Grooved rollers carry a fast cart along round steel rails on both flanks of an aluminium beam. This part holds a rail to the beam along its whole length.

Take the rail's centre as datum, with "out" pointing away from the beam.

- Rail: 14 mm diameter, in lengths of 5,990 mm; there is one part for each such length, with its joints staggered from the rail's.
- Beam's flank: 7 mm in from the datum. Its slot is 8 mm wide, with lips 4.5 mm thick, 20 mm wide behind them and 12.25 mm deep in all.
- Rollers run on the rail's outer side, and their rims come within 4 mm of the datum.
- Each roller loads the rail with up to 200 N vertically.
- Grip on the rail: at least 2.5 N per mm, without play. The rail may creep lengthwise with heat.
- The rail is to be fitted without drilling it along its length.

Volume: 120 a year.

Nearly 6 m of continuous grip, with no holes in the rail, suggests a spring of constant section. That is an extrusion, sawn to 5,990 mm; 6063 extrudes well in walls of 1.4 mm and is springy enough in the T6 state.

The section is a U that slides into the slot from the beam's end, with two jaws outside. The legs measure 7.8 mm across, so they slide in the 8 mm slot, and small hooks sit behind its lips. Pressing the rail in from the side spreads the legs against the lips, which removes the play in both fits at once.

The jaws reach 2.4 mm past the rail's centre and stay 1.6 mm clear of the rollers. Their sloping ends stand 0.4 mm a side closer than the rail's surface there, so they pull it inward and grip with about 3 N per mm. A flared mouth leads the rail in.

The model, in FreeCAD:

```python
"""Rail strip."""

import math
import FreeCAD as App
import Part
from FreeCAD import Vector

SLOT_W = 8
SLOT_LIP = 4.5
SLOT_BREAK = 0.6
BEAM_W = 80
RAIL_D = 14
RAIL_X = 47
RAIL_L = 5990
STRIP_WALL, STRIP_DEPTH, JAW_REACH, JAW_LEAD, JAW_GRIP, MOUTH_GRIP, LEG_PLAY, HOOK_H = 1.4, 11.5, 1.8, 0.6, 0.1, 0.4, 0.1, 1.2


def strip_section():
    """Two jaws round the rail, on a U that hooks behind the slot's lips; the rail's centre is the origin."""
    face, leg = BEAM_W / 2 - RAIL_X, SLOT_W / 2 - LEG_PLAY
    lip, bend = face - SLOT_LIP, face - STRIP_DEPTH + leg
    outer = RAIL_D / 2 + STRIP_WALL
    inner = leg - STRIP_WALL
    tip = JAW_REACH + JAW_LEAD
    grip = RAIL_D / 2 - JAW_GRIP
    mouth = math.sqrt((RAIL_D / 2) ** 2 - JAW_REACH ** 2) - MOUTH_GRIP

    # upper leg and the outside of its jaw
    jaw_start = Vector(face, math.sqrt(outer ** 2 - face ** 2), 0)
    jaw_end = Vector(tip, math.sqrt(outer ** 2 - tip ** 2), 0)
    upper = [(bend, leg), (lip - 2 * HOOK_H, leg), (lip - 1.5 * HOOK_H, leg + HOOK_H), (lip - HOOK_H, leg + HOOK_H), (lip, leg), (face - SLOT_BREAK, leg), (face, leg + SLOT_BREAK)]
    edges = Part.makePolygon([Vector(u, v, 0) for u, v in upper] + [jaw_start]).Edges
    edges.append(Part.Arc(jaw_start, Vector(0, outer, 0), jaw_end).toShape())

    # mouth, seat of the rail and inside of the leg
    edges += Part.makePolygon([jaw_end, Vector(tip, mouth + JAW_LEAD / 2, 0), Vector(JAW_REACH, mouth, 0), Vector(0, grip, 0)]).Edges
    angle = math.pi - math.asin(inner / grip)
    seat = Part.Ellipse(Vector(0, 0, 0), RAIL_D / 2, grip)
    edges.append(Part.ArcOfEllipse(seat, math.pi / 2, angle).toShape())
    edges.append(Part.makeLine(Vector(RAIL_D / 2 * math.cos(angle), inner, 0), Vector(bend, inner, 0)))

    # the lower half mirrors the upper one, and the bend joins them
    lower = [e.mirror(Vector(0, 0, 0), Vector(0, 1, 0)) for e in edges[::-1]]
    inner_bend, outer_bend = [Part.Arc(Vector(bend, r, 0), Vector(bend - r, 0, 0), Vector(bend, -r, 0)).toShape() for r in (inner, leg)]
    return Part.Face(Part.Wire(edges + [inner_bend] + lower + [outer_bend]))


length = RAIL_L

result = strip_section().extrude(Vector(0, 0, length))
Part.show(result)
```
